Floor of a robot's turret, turning on a vertical reducer. Datum: turning axis and the reducer's lower face; x points to the arm, z up.

- Reducer: 200 mm body; its 250 mm flange rests at z = 31, with 12 M10 on a 228 mm circle, the first at 5°.
- Turret frame, also at z = 31: M10 at (165,±74), (70,±215), (-5,-215), (-60,215), (-105,-170), (-172,-111), (-203,-42), (-222,48); 8 mm pins at (158,-105), (-142,-144). Its greased gear room is open below and needs a drain near (-188,158).
- Beneath: a fixed pedestal, 168 mm across, on a drum whose top is at z = -80. Keep dust out of the gap.
- Stop: a 22 mm pin, top at z = -14, 217 mm from the axis, 10.7° either side of the base's front. Meet it between 181° and 185° of turn. In a crash it bends at 710 N m, about its foot at z = -59. Its pivot reaches z = -50.
- Tilting moment: 6 kN m in a crash.
- Zero mark: a plate on the drum has a notch at (26,-231). Mark the pan's edge above it, at x = 26, to show when the turret stands at zero.
- 400 a year.

One casting can be floor, dust skirt and stop lug together, and 400 a year suits a sand mould. I choose grey iron: the pan sits low, where weight does little harm, and it machines well.

Reducer and frame share one milled top face, so a single cut sets both. The plate is 14 mm thick, enough for M10 threads right through. Round the 200.1 mm bore the skirt's root gives the reducer's screws deeper metal. At 6 kN m the worst of them sees 4 × 6,000 / (12 × 0.228) = 8.8 kN.

The skirt narrows downward to about 4.7 mm from the pedestal and ends 6 mm above the drum, which shelters the gap from dust.

The lug is 56 by 44 mm, opposite the arm, and ends at z = -41, above the stop's pivot. Its rounded edge meets the bending pin about 22 mm above the pin's foot, with 710 / 0.022 = 32 kN. A rib backs the lug toward the centre, down to z = -12. Just below the rib, 32 kN at 25 mm gives about 60 MPa. A thick boss under the motor's place takes the M12 × 1.5 drain plug.

The part in CadQuery (millimetres):

```python
"""Turret pan. Here z counts from the base's foot, 220 mm below the reducer's lower face."""

import math
import cadquery as cq

STOCK, DRAFT = 3, 1.5  # machining allowance and draft of the castings
LEAD_IN = 0.6
MILLED = 0.1  # more play where a large seat or pilot is milled round


def polar(radius, degrees):
    return cq.Vector(radius * math.cos(math.radians(degrees)), radius * math.sin(math.radians(degrees)), 0)


def bolt_circle(d, count, start=0):
    return [polar(d / 2, start + 360 * k / count) for k in range(count)]


def hull(*circles, grow=0):
    """The outline of a band drawn round circles (x, y, radius), given anticlockwise."""
    discs = [(cq.Vector(x, y, 0), r + grow) for x, y, r in circles]
    pairs = list(zip(discs, discs[1:] + discs[:1]))
    normals = [math.degrees(math.atan2((b - a).y, (b - a).x) - math.acos((r - s) / (b - a).Length)) for (a, r), (b, s) in pairs]
    band = []
    for k, ((a, r), (b, s)) in enumerate(pairs):
        sweep = (normals[k] - normals[k - 1]) % 360
        band.append(cq.Edge.makeThreePointArc(*[a + polar(r, normals[k - 1] + sweep * f) for f in (0, 0.5, 1)]))
        band.append(cq.Edge.makeLine(a + polar(r, normals[k]), b + polar(s, normals[k])))
    return cq.Face.makeFromWires(cq.Wire.assembleEdges(band))


def oblong(width, height, radius, x=0, y=0):
    return cq.Sketch().push([(x, y)]).rect(width, height).reset().vertices().fillet(radius)


def drafted(outline, height, edge, draft=DRAFT):
    """An outline drawn up from a plane with draft, its far edge rounded."""
    block = outline.extrude(height, taper=draft)
    far = cq.selectors.DirectionMinMaxSelector(outline.plane.zDir, True)
    return block.faces(far).edges().fillet(edge)


def flipped(points):
    return [(p.x, -p.y) for p in points]


MOTOR_CIRCLE = 145
REDUCER_BODY = 200
REDUCER_FLANGE_Z = 31
MAIN_MODULE = 2
PINION_TEETH = 22
IDLER_TEETH = 65
WHEEL_TEETH = 94
IDLER_X = MAIN_MODULE * (WHEEL_TEETH + IDLER_TEETH) / 2
MOTOR_X = IDLER_X + MAIN_MODULE * (IDLER_TEETH + PINION_TEETH) / 2

PEDESTAL_TOP = 220
DOG_PIVOT = 165
DOG_ARM = 63
SYNC_AT = (26, -241)
MOTOR_1_BEARING = 140
MOTOR_1 = polar(MOTOR_X, MOTOR_1_BEARING)
PAN_TOP = PEDESTAL_TOP + REDUCER_FLANGE_Z
PAN_THICK = 14
RIM_WIDTH = 28
POT_R = 74
SKIRT_FOOT, LUG_FOOT = 146, 179
POT_RIBS, POT_RIB_D = [p + MOTOR_1 for p in bolt_circle(MOTOR_CIRCLE, 4, MOTOR_1_BEARING - 45)], 26  # under the screws of motor 1
DECK_LOBE = polar(152, MOTOR_1_BEARING).toTuple()[:2]  # over the idler
DECK = [(-15, 0, 178), (70, 134, 66), (*DECK_LOBE, 101), (-15, 0, 178), (0, -140, 60), (70, -134, 66)]
RIM_THREADS = [(165, 74), (165, -74), (70, 215), (70, -215), (-5, -215), (-60, 215), (-105, -170), (-172, -111), (-203, -42), (-222, 48)]
RIM_DOWELS = [(158, -105), (-142, -144)]


def deck_outline(grow, pot_r):
    pot = hull((*DECK_LOBE, pot_r - 10), (MOTOR_1.x, MOTOR_1.y, pot_r))
    deck = hull(*DECK, grow=grow).fuse(pot).clean().Faces()[0]
    notches = sorted(deck.Vertices(), key=lambda v: (v.Center() - MOTOR_1).Length)[:2]
    return deck.fillet2D(16, notches)


def pan_casting():
    rough_top = PAN_TOP + STOCK
    top = cq.Workplane(cq.Plane(origin=(0, 0, rough_top), xDir=(1, 0, 0), normal=(0, 0, -1)))

    deck = cq.Workplane("XY").add(deck_outline(RIM_WIDTH, POT_R + 3))
    pan = drafted(deck, PAN_THICK + STOCK, 4).mirror("XY").translate((0, 0, rough_top))
    pan = pan.union(drafted(top.pushPoints(flipped([MOTOR_1])).circle(POT_R - 3), 27, 9))
    for at in flipped(POT_RIBS[:2]):
        pan = pan.union(drafted(top.pushPoints([at]).circle(POT_RIB_D / 2), PAN_THICK + STOCK - 1, 4))

    # stop lug, with a fillet where it meets the deck
    lug_x = 6 - DOG_PIVOT - DOG_ARM
    pan = pan.union(drafted(top.placeSketch(oblong(56, 44, 10, lug_x)), rough_top - LUG_FOOT, 4, 3))
    joint = cq.selectors.BoxSelector(
        (lug_x - 29, -23, PAN_TOP - PAN_THICK - 1), (lug_x + 29, 23, rough_top + 1), boundingbox=True
    )
    pan = pan.edges(joint).filter(lambda e: e.Center().z < rough_top - 1).fillet(3)
    pan = pan.union(drafted(top.placeSketch(oblong(104, 64, 12, -160)), 46, 4, 3))  # its rib

    # skirt round the pedestal
    skirt = (
        cq.Workplane("XZ")
        .moveTo(98, SKIRT_FOOT)
        .lineTo(0, SKIRT_FOOT)
        .lineTo(0, PAN_TOP)
        .lineTo(131, PAN_TOP)
        .threePointArc((121, 196), (98, SKIRT_FOOT))
        .close()
        .revolve(360, (0, 0), (0, 1))
    )
    return pan.union(skirt).cut(top.circle(REDUCER_BODY / 2 - STOCK).extrude(110, taper=4.5))


face = cq.Workplane("XY", origin=(0, 0, PAN_TOP))

# milled top and the reducer's seat with its lead-in
seat_r = (REDUCER_BODY + MILLED) / 2
seat_depth = PAN_TOP - PEDESTAL_TOP - 1
seat = (
    cq.Workplane("XZ", origin=(0, 0, PAN_TOP))
    .polyline([(0, 0.5), (seat_r + LEAD_IN, 0.5), (seat_r + LEAD_IN, 0), (seat_r, -LEAD_IN), (seat_r, -seat_depth), (0, -seat_depth)])
    .close()
    .revolve(360, (0, 0), (0, 1))
)
pan = pan_casting().cut(face.circle(400).extrude(STOCK + 0.5)).cut(seat)

# spot face of the plug port under motor 1
spot = cq.Workplane("XY", origin=(0, 0, PAN_TOP - 22)).moveTo(MOTOR_1.x, MOTOR_1.y).circle(11).extrude(-STOCK - 0.5)
pan = pan.cut(spot)

pan = (
    pan.copyWorkplane(face)
    # M10 for the reducer's case; a blind thread is drilled three pitches deeper
    .polarArray(114, MOTOR_1_BEARING + 15, 360, 12).hole(10, 15)
    .polarArray(114, MOTOR_1_BEARING + 15, 360, 12).hole(8.5, 15 + 3 * 1.5)
    .pushPoints(RIM_THREADS).hole(10, PAN_THICK)
    .pushPoints(RIM_DOWELS).hole(8, 10)
    .pushPoints([(MOTOR_1.x, MOTOR_1.y)]).hole(12, 22.5)
)

# a dimple that lines up with its mate on the next link when the axis stands at zero
mark = (
    cq.Workplane("XY", origin=(SYNC_AT[0], -228, PAN_TOP - 5))
    .polyline([(0, -0.5), (1.5, -0.5), (1.5, 1), (0, 1.9)])
    .close()
    .revolve(360, (0, 0), (0, 1))
)

result = pan.cut(mark)
```
